A centrifuge rotor needs a lid that keeps a broken bottle's contents in at 14,000 rpm. Zero is the rotor's rim face, 203.2 mm outside, 190.5 mm bore, opening at 15° over the top 1.6 mm. The deck meets that bore 5 mm down and falls inwards at 25°.

Bottles lean inwards at 25°; their bores' outer line passes 92.2 mm from the axis at −4.9 mm. Caps reach +6.6 mm. In the centre a steel bush, 30.04 mm across, is pressed in from below; its 34 mm flange bears at +9 mm and its top is at +17.8 mm. A 56 mm hand knob pulls the lid down with about 0.8 kN through a soft 50 mm washer that lands at +18 mm and has a 24 mm recess underneath.

Air must get in when the knob first lifts that washer, since cold runs leave a vacuum. The lid is steamed at 121 °C and wiped with ethanol. We make 600 yearly.

Spin loads this lid harder than the knob does, so I want light, strong metal: 7075-T6, turned from rolled plate, anodised and balanced.

A flat disc would gain nothing from the spin. Here the middle is 9 mm thick and the edge stands up to 32 mm, so the edge's pull acts above the middle and turns it down onto the rim. The dish between them also leaves about 35 mm of flat floor round the knob for fingers.

The lip is 190.3 mm across and 4.9 mm deep. Its groove squeezes a 2.5 mm O-ring to 1.95 mm, or 22%. Inside, the lip is cut at 25°, parallel to the bottles and 0.45 mm outside their bores' line; that leaves about 0.9 mm behind the groove. The ceiling at 9 mm clears the caps by 2.4 mm.

A 2 mm vent sits 20.5 mm off centre, under the washer. Its 6 mm counterbore, 1.2 mm deep, holds a 1.5 mm O-ring that stands 0.3 mm proud until the washer shuts it.

The part in FreeCAD (millimetres):

```python
"""Lid."""

import math
import FreeCAD as App
import Part
from FreeCAD import Vector

EDGE = 0.5  # broken edges
RIM_D = 203.2
RIM_BORE = 190.5
RIM_LEAD, RIM_LEAD_ANGLE = 1.6, 15  # leads the lid's O-ring in
CAVITY_ANGLE = 25
LID_TOP, LID_EDGE_H, LID_EDGE_R = 18, 32, 3
DISH_D, DISH_FLOOR_D, DISH_BLEND = 186, 145, 30
LID_CEILING, CEILING_D, CEILING_BLEND = 9, 182, 3  # clears bottles up to 128 long with their caps
LIP_D = RIM_BORE - 0.2
LIP_BORE = 185.5
LIP_H = 4.9
VENT_AT, VENT_D, VENT_SEAT_D = 20.5, 2, 6
VENT_SEAT_H = 1.2
BUSH_D = 30
RIM_CORD, RIM_SQUEEZED, RIM_GLAND_W, RIM_SEAL_Z = 2.5, 1.95, 3.1, -2.5  # O-ring 185 x 2.5, squeezed 22%, and 17% at top speed


def tan(angle):
    return math.tan(math.radians(angle))


RIM_FLARE = 2 * RIM_LEAD * tan(RIM_LEAD_ANGLE)
RIM_GLAND_D = RIM_BORE - 2 * RIM_SQUEEZED


def outline(corners):
    """Half section of a turned piece. A corner is (diameter, z), or (diameter, z, radius) where it is rounded."""
    points = [Vector(d / 2, 0, z) for d, z, *_ in corners]
    bends = []  # the points that the outline passes at each corner: one, or three on an arc
    for i, corner in enumerate(corners):
        point = points[i]
        if len(corner) < 3:
            bends.append([point])
            continue
        radius = corner[2]
        back = (points[i - 1] - point).normalize()
        ahead = (points[(i + 1) % len(points)] - point).normalize()
        half_angle = back.getAngle(ahead) / 2
        reach = radius / math.tan(half_angle)
        middle = point + (back + ahead).normalize() * (radius / math.sin(half_angle) - radius)
        bends.append([point + back * reach, middle, point + ahead * reach])
    edges = []
    for i, bend in enumerate(bends):
        edges.append(Part.LineSegment(bends[i - 1][-1], bend[0]).toShape())
        if len(bend) == 3:
            edges.append(Part.Arc(*bend).toShape())
    return Part.Face(Part.Wire(edges))


LID_DISH = [(DISH_D, LID_EDGE_H), (DISH_FLOOR_D, LID_TOP, DISH_BLEND), (BUSH_D, LID_TOP)]
LID_EDGE = [(RIM_D, LID_EDGE_H, LID_EDGE_R)]
LID_LIP = [(RIM_D, EDGE), (RIM_D - 2 * EDGE, 0), (LIP_D + RIM_FLARE, 0), (LIP_D, -RIM_LEAD), (LIP_D, EDGE - LIP_H), (LIP_D - 2 * EDGE, -LIP_H)]
LID_HOLLOW = [(LIP_BORE, -LIP_H), (CEILING_D, (LIP_BORE - CEILING_D) / 2 / tan(CAVITY_ANGLE) - LIP_H), (CEILING_D, LID_CEILING, CEILING_BLEND),
              (BUSH_D + 2 * EDGE, LID_CEILING), (BUSH_D, LID_CEILING + EDGE)]

lid = outline(LID_DISH[::-1] + LID_EDGE + LID_LIP + LID_HOLLOW).revolve(Vector(0, 0, 0), Vector(0, 0, 1), 360)

gland_base = Vector(0, 0, RIM_SEAL_Z - RIM_GLAND_W / 2)
gland = Part.makeCylinder(RIM_GLAND_D / 2 + RIM_CORD, RIM_GLAND_W, gland_base)
gland = gland.cut(Part.makeCylinder(RIM_GLAND_D / 2, RIM_GLAND_W, gland_base))
lid = lid.cut(gland)

vent = Part.makeCylinder(VENT_D / 2, LID_TOP, Vector(VENT_AT, 0, 0))
vent_seat = Part.makeCylinder(VENT_SEAT_D / 2, VENT_SEAT_H, Vector(VENT_AT, 0, LID_TOP - VENT_SEAT_H))
lid = lid.cut(vent).cut(vent_seat)

result = lid
Part.show(result)
```
